Close the end of a small upright air receiver. Datum: the shell's edge on its axis, z away from the shell; mm.

- Shell: steel tube, 168 outside, 3 wall, butt welded to your part.
- On the axis a threaded steel socket is welded in. It has a 20 spigot, 3 long, below a flat shoulder 32 across. At the bottom it is the drain, so water must not stand around it.
- Below the lower end, socket and drain elbow need 60 of the 142 down to the deck, which leaves 82 for your part.
- Legs stand against the shell's outside, so nothing may project beyond 168.

Working pressure is at most 0.9 MPa, cycling often; each receiver is water tested at 1.2 MPa. Inside it is always damp. Two per receiver, 800 a year.

At 0.9 MPa the end is pushed off with 0.9 x π/4 x 162² = 18.6 kN. A flat plate would bend under that, so the end is dished. It is spun from 3 mm S235, which welds well to the shell and needs only a simple former, not a press die.

The crown has an inside radius of 91 mm; a full sphere of that radius would see 0.9 x 91 / (2 x 3) = 14 MPa. Bending at the flat and the knuckle adds to this, so the water test has to prove the shape. A knuckle of 20 mm inside radius leads into a straight skirt 12 mm long. The skirt has the shell's own diameters, so the butt weld lies away from the bend. The whole end is 48 mm high, well within the room.

The knuckle starts at a slope of 35°, with which the crown also arrives, so the one runs smoothly into the other. If the knuckle started at 27°, the crown would arrive at 34°. This would leave a crease of 7° all round, which adds bending each time the pressure cycles.

In the middle a flat 40 mm across seats the socket's shoulder, with a 20.5 mm hole for its spigot. The wall there is as thick as the spigot is long, so the socket ends flush inside and water runs out.

CAD program (FreeCAD, mm):

```python
"""Tank end. The origin is on the axis at the flat's outer face; z points toward the shell, whose edge is at z = 48."""

from math import acos, atan2, cos, hypot, pi, radians, sin

import FreeCAD as App
import Part
from FreeCAD import Vector

TANK_D = 168
TANK_T = 3
DOME_H, DOME_FLAT, KNUCKLE, DOME_SKIRT = 48, 20, 20, 12
SOCKET_SPIGOT = 20


def dome(wall):
    """A solid dished end, wall outside the inner line: a flat for the socket, the crown, the knuckle and a straight skirt."""
    inside, slope = TANK_D / 2 - TANK_T, radians(35)
    knuckle_x, knuckle_z = inside - KNUCKLE, DOME_H - DOME_SKIRT

    # the crown leaves the flat tangentially and ends where the knuckle starts, at 35 degrees; its own slope there is 35 too, so there is no crease
    dx = knuckle_x + KNUCKLE * sin(slope) - DOME_FLAT
    dz = knuckle_z - KNUCKLE * cos(slope) - TANK_T
    crown = (dx**2 + dz**2) / (2 * dz)
    crown_z = TANK_T + crown

    # where the crown and the knuckle cross at this wall
    crown_r, knuckle_r = crown + wall, KNUCKLE + wall
    across, down = knuckle_x - DOME_FLAT, crown_z - knuckle_z
    gap = hypot(across, down)
    angle = atan2(across, down) - acos((gap**2 + crown_r**2 - knuckle_r**2) / (2 * gap * crown_r))
    joint = Vector(DOME_FLAT + crown_r * sin(angle), 0, crown_z - crown_r * cos(angle))
    middle = (atan2(joint.x - knuckle_x, knuckle_z - joint.z) + pi / 2) / 2

    axis_bottom = Vector(0, 0, TANK_T - wall)
    flat_end = Vector(DOME_FLAT, 0, TANK_T - wall)
    crown_middle = Vector(DOME_FLAT + crown_r * sin(angle / 2), 0, crown_z - crown_r * cos(angle / 2))
    knuckle_middle = Vector(knuckle_x + knuckle_r * sin(middle), 0, knuckle_z - knuckle_r * cos(middle))
    skirt_start = Vector(inside + wall, 0, knuckle_z)
    skirt_end = Vector(inside + wall, 0, DOME_H)
    axis_top = Vector(0, 0, DOME_H)

    profile = Part.Wire([
        Part.LineSegment(axis_bottom, flat_end).toShape(),
        Part.Arc(flat_end, crown_middle, joint).toShape(),
        Part.Arc(joint, knuckle_middle, skirt_start).toShape(),
        Part.LineSegment(skirt_start, skirt_end).toShape(),
        Part.LineSegment(skirt_end, axis_top).toShape(),
        Part.LineSegment(axis_top, axis_bottom).toShape(),
    ])
    return Part.Face(profile).revolve(Vector(0, 0, 0), Vector(0, 0, 1), 360)


result = (
    dome(TANK_T)
    .cut(dome(0))
    .cut(Part.makeCylinder(SOCKET_SPIGOT / 2 + 0.25, DOME_H))
)
Part.show(result)
```
